The bottom of a satellite's base tube needs a plate that closes its equipment bay and carries a clockwork speed governor on its inner face. Take the plate's centre as origin, with the governor's two cords leaving along Y. The plate goes up into a 215.9 mm bore against a shoulder, with six M4 threads on a 99 mm radius, every 60 degrees from -5. The governor stands on M3 studs that reach 3.7 mm into the plate, at (-42, 0), (30, -40) and (60, 40). Its winding shaft, 4 mm thick, comes through at (42.5, 0) and must be reached from outside with a clock key. A probe is screwed on below by three M3 screws on a 36 mm radius, every 120 degrees from 90, entering 4 mm; its lead needs a 10 mm hole at (-60, 0). The cords may pull with 470 N each, in opposite directions. Three plates a year.

Nearly everything here is a hole in a flat disc, so I turn it from a slice of 6061 bar, then drill and tap it in a jig.

It is 215.7 mm across, which leaves 0.1 mm all round in the bore, and its inner edge is chamfered 0.5 mm to start it. At 5 mm thick it gives the studs and the probe's screws their full reach of thread. The M3 holes go right through, so they are easy to tap and trap no air in vacuum.

The two cords pull against each other, so little net force reaches the plate; their turning effect goes through the three studs and the six rim screws. The rim holes are 4.5 mm clearance. An 8 mm hole at the winding shaft leaves 2 mm all round it for the key, so the cords can be wound without taking the plate off.

CAD program (CadQuery, mm):

```python
"""Closure plate. The origin is the centre of its inner face, with +Z up into the bay."""

import cadquery as cq

CLEAR = {2: 2.4, 3: 3.4, 4: 4.5, 5: 5.5, 6: 6.6, 8: 9}
AFT_D = 215.9
CLOSURE_T, CLOSURE_SCREW_R = 5, 99
BUSH_HOLE = 10
PROBE_AZ = -85
GREAT_WHEEL, CENTRE_PINION = (1, 68, 7, 12), (1, 17, 8, 8)  # module, teeth, width, bore
CENTRE_X = GREAT_WHEEL[0] * (GREAT_WHEEL[1] + CENTRE_PINION[1]) / 2
PILLARS = ((-42, 0), (30, -40), (60, 40))
KEY_HOLE = 8
AFT_PROBE_SCREW_R = 36
AFT_LEAD_X = -60

r = AFT_D / 2 - 0.1
plate = (
    cq.Workplane("XY")
    .circle(r)
    .extrude(-CLOSURE_T)
    .faces(">Z")
    .edges()
    .chamfer(0.5)
    .faces(">Z")
    .workplane(origin=(0, 0, 0))
    .tag("inner")
    .polarArray(CLOSURE_SCREW_R, -(PROBE_AZ + 90), 360, 6)
    .hole(CLEAR[4])
    .workplaneFromTagged("inner")
    .pushPoints(PILLARS)
    .hole(3)  # M3
    .workplaneFromTagged("inner")
    .polarArray(AFT_PROBE_SCREW_R, 90, 360, 3)
    .hole(3)  # M3
    .workplaneFromTagged("inner")
    .pushPoints([(AFT_LEAD_X, 0)])
    .hole(BUSH_HOLE)  # lead of the aft probe
    .workplaneFromTagged("inner")
    .pushPoints([(CENTRE_X, 0)])
    .hole(KEY_HOLE)
)

result = plate
```
